- Output side of a small slip clutch between a servo and a figure's arm. It is dragged round by a friction ring and pushes the arm by a pin.
- Datum: servo axis, at the friction ring's outer face.
- Ring: 10 to 18 mm diameter, dry cotton phenolic, pressed on with up to 220 N. It slips here whenever someone pushes the arm.
- Three M2 screws with 4 mm spacers come from the servo side, 14 mm from the axis at 30°, 150° and 270°. They carry the spring force.
- Pin: a 5 × 4 sleeve with an M2 screw, 14 mm out at 90°, pushed sideways with up to 70 N.
- The servo's centre screw, head 5.6 mm, goes in through this part.
- The driven arm piece starts 4.5 mm above the ring; a fixed sheet stands 20 mm from the axis.
- 40 a year.

This piece is a rubbing face and an anchor for four small screws. Laser-cut 3 mm 5052 aluminium gives each M2 thread 3 mm of length, so no nuts are needed, and 1.5 mm stays free below the arm piece.

The body is a 22 mm disc, which covers the friction ring fully. Four lobes 8 mm wide reach out to the screws and leave 3 mm of metal round each thread. Their ends turn at 18 mm radius, 2 mm clear of the fixed sheet. Small 1 mm fillets join lobes and disc.

The 7 mm centre hole passes the screw's head but stays inside the ring's 10 mm bore.

At 220 N the ring presses with 220 / 176 mm² = 1.25 MPa. Bare aluminium would wear and change the slip torque, so the plate is tumbled and hard anodised. The threads are masked to keep their size.

The part in CadQuery (millimetres):

```python
"""Drive plate. Lies on the friction ring's outer face, z = 0, and carries the drive pin."""

from math import cos, hypot, radians, sin
import cadquery as cq

METAL = 3  # thickness of the aluminium sheet
CLUTCH_R = 14
CLUTCH_D = 22
CLUTCH_LOBE = 8
DRIVE_ANGLE, SPACER_ANGLES = 90, (30, 150, 270)
CLUTCH_SCREWS = [(CLUTCH_R * cos(radians(a)), CLUTCH_R * sin(radians(a))) for a in SPACER_ANGLES]  # M2, tapped in the drive plate
DRIVER_HOLE = 7
DRIVE_AT = (0, CLUTCH_R)


def clutch_face(angles, bore, hole):
    """A disc with a lobe at each angle, a centre bore, and a hole at each spacer."""
    face = cq.Workplane("XY").circle(CLUTCH_D / 2).extrude(METAL)
    lobe = (
        cq.Workplane("XY")
        .center(CLUTCH_R / 2, 0)
        .slot2D(CLUTCH_R + CLUTCH_LOBE, CLUTCH_LOBE)
        .extrude(METAL)
    )
    for angle in angles:
        face = face.union(lobe.rotate((0, 0, 0), (0, 0, 1), angle))
    return (
        face.edges("|Z")
        .filter(lambda e: hypot(e.Center().x, e.Center().y) < CLUTCH_D / 2 + 0.1)
        .fillet(1)
        .faces(">Z")
        .workplane(origin=(0, 0, METAL))
        .hole(bore)
        .pushPoints(CLUTCH_SCREWS)
        .hole(hole)
    )


plate = (
    clutch_face((DRIVE_ANGLE, *SPACER_ANGLES), DRIVER_HOLE, 2)  # M2
    .faces(">Z")
    .workplane(origin=(0, 0, METAL))
    .pushPoints([DRIVE_AT])
    .hole(2)  # M2
)

result = plate
```
